- Job: the fixed half of a door hinge on a steel wall box. Three a box, 6,000 a year.
- Datum: the pin line, upright. The pin is 5 mm.
- Box side: a 1.5 mm steel lip whose free face lies 13.5 mm to the side of the pin line. The lip starts 13 mm behind the line and runs 19 mm further back.
- Door side: a clevis with 37 mm between its ears. With the door shut, its back is 6.5 mm ahead of the pin line, and the door's turned edge, 1.5 mm thick, is 6 mm to the far side and ends 10 mm behind the line.
- Load: the door weighs about 7 kg. Thrown open, its edge stops against this part. A 40 N push at the free edge, 507 mm out, gives 6.8 N·m on each of three hinges.
- Indoors. Coated together with the box, and the welds scatter by about a millimetre.

The open stop sets the strength. I use 2.5 mm strip with two curled knuckles 11 mm long, so 22 mm of width carries the moment round to the lip: 6,800 / (22 × 2.5² / 6) = 297 MPa. S355 stands that, and mild steel would bend.

The curls have a 5.3 mm bore for the 5 mm pin. Their outside radius is 5.15 mm, which clears the clevis back by 1.35 mm and the door's edge by 0.85 mm. The leaf is 35 mm long in the 37 mm clevis, and those 2 mm take up coat and weld scatter along the pin. Across it the bores give only 0.3 mm, and the coat takes about half of that, so a millimetre of scatter would keep the pins out. A straight 5.2 mm bar through all three leaves must hold them in line while they are welded, with its axis 13 mm ahead of the box's rim, as the door's edge swings past at √(7.5² + 10²) = 12.5 mm. The door's turned ends would shut such a bar in, so the three clevises need a jig with a short 5.2 mm pin for each, in line and 6 mm from the turned edge: a millimetre nearer would use up the 0.85 mm.

From the knuckles a neck runs across and bends back, to lie 13 mm deep on the lip, where it is welded before coating. Notching, curling and bending follow one another in a progressive die, which 6,000 a year of one small shape can carry.

The part in OpenSCAD (millimetres):

```openscad
// Box hinge leaf. Welded to the lip; it reaches round the door's edge, and two curled knuckles take the pin.
// Drawn lying down: the pin line is the Y axis, and +Z points out of the front of the box.

$fn = 96;

BOX_W = 525;
BOX_D = 155;
RIM = 26;
OPENING_X = BOX_W / 2 - RIM;
HINGE_X = -250;
HINGE_Z = 168;
DOOR_EDGE = BOX_D - HINGE_Z;
LEAF_T = 2.5;
LEAF_R = 2;
LEAF_H = 35;
LEAF_LAP = 13;
KNUCKLE_H = 11;
PIN_BORE = 5.3;

CURL_R = (PIN_BORE + LEAF_T) / 2;
LEAF_X = -OPENING_X - HINGE_X + LEAF_T / 2;

function arc(centre, r, from, to, steps = $fn / 4) =
    [for (i = [0:steps])
        let (a = from + (to - from) * i / steps)
        centre + r * [cos(a), sin(a)]];

// The curl round the pin, open in the quarter where the sheet runs off
module curl() {
    difference() {
        circle(r = CURL_R + LEAF_T / 2);
        circle(r = PIN_BORE / 2);
        square(LEAF_X);
    }
}

// The section of the sheet, with inside radius LEAF_R at its bend
module folded() {
    bend = [LEAF_X, CURL_R] - (LEAF_T / 2 + LEAF_R) * [1, 1];
    end = DOOR_EDGE - LEAF_LAP;
    polygon(concat(
        [[0, CURL_R + LEAF_T / 2]],
        arc(bend, LEAF_R + LEAF_T, 90, 0),
        [[LEAF_X + LEAF_T / 2, end], [LEAF_X - LEAF_T / 2, end]],
        arc(bend, LEAF_R, 0, 90),
        [[0, CURL_R - LEAF_T / 2]]
    ));
}

module leaf() {
    difference() {
        rotate([90, 0, 0])
            linear_extrude(height = LEAF_H, center = true)
                union() {
                    curl();
                    folded();
                }
        // The gap between the knuckles
        translate([-LEAF_X, KNUCKLE_H - LEAF_H / 2, -CURL_R - LEAF_T])
            cube([3 * LEAF_X, LEAF_H - 2 * KNUCKLE_H, 2 * (CURL_R + LEAF_T)]);
    }
}

leaf();
```
